In a peristaltic pump, rollers between two discs squeeze four soft tubes side by side. Design the roller.

Datum: the pump's axis and the inner face of the rear disc. The discs are 32 apart. Twelve 3 mm pins stand between them on a radius of 21, around a hub of 26 diameter. Each roller turns on two bought plain bushes, 4.54 outside, 3.06 inside and 5 long. The tubes lie 4, 12, 20 and 28 from the datum. The track has a radius of 26.4, and a closed tube must be squeezed to 1.4.

Allow for 66 N on one roller. The pump runs at 100 rpm all day, and leaking tubes may wet it with dilute acid. At twelve per pump we need 3600 a year.

The track, less the squeezed tube and the pins' radius, leaves 26.4 - 1.4 - 21 = 4 mm of radius, so the roller is 8 across. Neighbouring pins are 10.9 apart, which leaves almost 3 mm between rollers.

I turn it from stainless 316 against the acid, then tumble and passivate it, because a rough surface would wear the tubes. The length of 31.6 gives 0.4 of end play between the discs and still spans all four tubes.

One bore of 4.5 runs right through and is reamed. It grips a bush at each end with 0.04 of interference and clears the pin between them. With 33 N on each, the bushes see 33 / (3.06 x 5) = 2.2 MPa. The 1.75 mm wall hardly bends. The outer edges are broken by 0.3.

The model, in build123d:

```python
"""Pump roller, drawn on its own axis, which lies 21 from the pump's. Its rear end is z = 0, 0.2 in front of the rear disc's inner face when the end play is shared equally."""

from build123d import *

Z = Vector(0, 0, 1)
CUT = Mode.SUBTRACT
ROLLER_D = 8
ROLLER_L = 31.6
ROLLER_BORE = 4.5


def disc(d, centre=(0, 0)):
    return Face(Wire.make_circle(d / 2, Plane(origin=(*centre, 0))))


def prism(plane, sketch, amount, mode=Mode.ADD, taper=0):
    extrude([plane * face for face in (sketch if isinstance(sketch, list) else [sketch])], amount, taper=taper, mode=mode)


def rod(d, at, way, length, mode=Mode.ADD):
    prism(Plane(origin=at, z_dir=way), disc(d), length, mode)


def bore(d, at, way, depth):
    rod(d, at, way, depth, CUT)


outer = ROLLER_D
inner = ROLLER_BORE
length = ROLLER_L
edge = 0.3

with BuildPart() as part:
    rod(outer, (0, 0, 0), Z, length)
    if edge:
        chamfer(part.edges().filter_by(GeomType.CIRCLE), edge)
    if inner:
        bore(inner, (0, 0, 0), Z, length)

result = part.part
```
